A crawler's pneumatic wheel has a rim that opens, so that the tyre goes on without levers. This part is its inner half and joins it to the hub. Distances run outwards from the hub's face.
- Hub: face 56 mm across, spigot 18 mm and 4 mm long, two M5 threads on a 32 mm circle at 90° and 270°.
- Tyre 2.50-4: its inner bead, 100 mm bore, rests against a face at 16.5 mm and needs a flange about 120 mm across.
- Outer rim half: a 100 mm barrel reaching in to 13.5 mm, and a 44 mm boss ending at 6 mm with four M5 threads on the 32 mm circle at 30°, 150°, 210° and 330°.
- The two halves must stay together when the wheel is off the hub.
- 1.5 kN on the tyre in a drop; sewage.
- 200 a year.

The shape is a shallow dish: a 6 mm web between hub and rim boss, and a thick skirt out to 16.5 mm, whose end is the bead's flange. At 121 mm across it backs the bead by 10 mm all round.

The skirt's 100.1 mm bore takes the last 3 mm of the rim's barrel and centres the two halves. An 18 mm hole centres the web on the hub.

Four countersunk M5 screws hold the halves together, so the wheel comes off as a unit. Their heads lie under the hub's face and must be flush; the countersinks are about 2.9 mm deep and leave 3.1 mm of web. Two 5.5 mm holes let the hub's screws through.

The air in the tyre pushes the halves apart. With the wheel off the hub the four screws lie open, and if they are undone while the tyre is still hard, the halves can fly apart and hurt someone. So "LET AIR OUT BEFORE UNDOING SCREWS" is engraved beside them, on the face towards the hub and outside the hub's 56 mm, in three lines of 5 mm letters, 0.3 mm deep.

Everything but the screw holes and the letters is round, so it is turned from 6061-T6 bar, then drilled and engraved in one clamping. Anodising protects it in sewage. At 200 a year a casting die would not pay.

The model, in CadQuery:

```python
"""Wheel adapter."""

import math
import cadquery as cq

CLEAR = {1.6: 1.8, 2: 2.2, 2.5: 2.9, 3: 3.4, 4: 4.5, 5: 5.5, 6: 6.4}
SUNK_HEAD = {2: (4.48, 1.3), 3: (6.72, 2), 4: (8.96, 2.5), 5: (11.2, 3), 6: (13.44, 4)}  # ISO 10642: head, key
LEAD = 0.4  # lead-in chamfer
HUB_FACE_X = 66
SPIGOT_D = 18
WHEEL_PCD = 32
TYRE_X = 106.5
BEAD_D = 100
BEAD_W = 48
ADAPTER_D, ADAPTER_T = 121, 6
RIM_SCREW_ANGLES, WHEEL_SCREW_ANGLES = (30, 150, 210, 330), (90, 270)
WARNING = [("LET AIR OUT", 49), ("BEFORE UNDOING", 41), ("SCREWS", 33)]  # each line's middle, from the axis
WARNING_FONT, WARNING_DEPTH = 7, 0.3  # this font size gives capitals 5 mm high


def polar(r, angle):
    return r * math.cos(math.radians(angle)), r * math.sin(math.radians(angle))


DOWN = (0, 0, -1)
HUB_SIDE = cq.Plane(origin=(0, 0, 0), xDir=(-1, 0, 0), normal=DOWN)

depth = TYRE_X - BEAD_W / 2 - HUB_FACE_X
inner_edge = cq.selectors.RadiusNthSelector(0)

adapter = (
    cq.Workplane("XY")
    .circle(ADAPTER_D / 2)
    .extrude(depth)
    .faces("<Z").edges().chamfer(0.6)
    .faces(">Z").edges().chamfer(1)
    .faces(">Z").workplane(origin=(0, 0, 0)).hole(BEAD_D + 0.1, depth - ADAPTER_T)
    .faces(">Z").edges(inner_edge).chamfer(LEAD)
    .faces("<Z").workplane(origin=(0, 0, 0)).hole(SPIGOT_D)
    .faces("<Z").edges(inner_edge).chamfer(LEAD)
)
adapter = (
    adapter.copyWorkplane(cq.Workplane(HUB_SIDE))
    .pushPoints([polar(WHEEL_PCD / 2, angle) for angle in WHEEL_SCREW_ANGLES])
    .hole(CLEAR[5])
)
adapter = (
    adapter.copyWorkplane(cq.Workplane(HUB_SIDE))
    .pushPoints([polar(WHEEL_PCD / 2, angle) for angle in RIM_SCREW_ANGLES])
    .cskHole(CLEAR[5], SUNK_HEAD[5][0], 90)
)

# reads from the hub's side, where the rim screws are undone
for line, y in WARNING:
    text = cq.Workplane(HUB_SIDE).text(line, WARNING_FONT, -WARNING_DEPTH, combine=False)
    letters = cq.Compound.makeCompound(text.vals())
    middle = letters.BoundingBox().center
    adapter = adapter.cut(letters.translate(cq.Vector(-middle.x, y - middle.y, 0)))

result = adapter
```
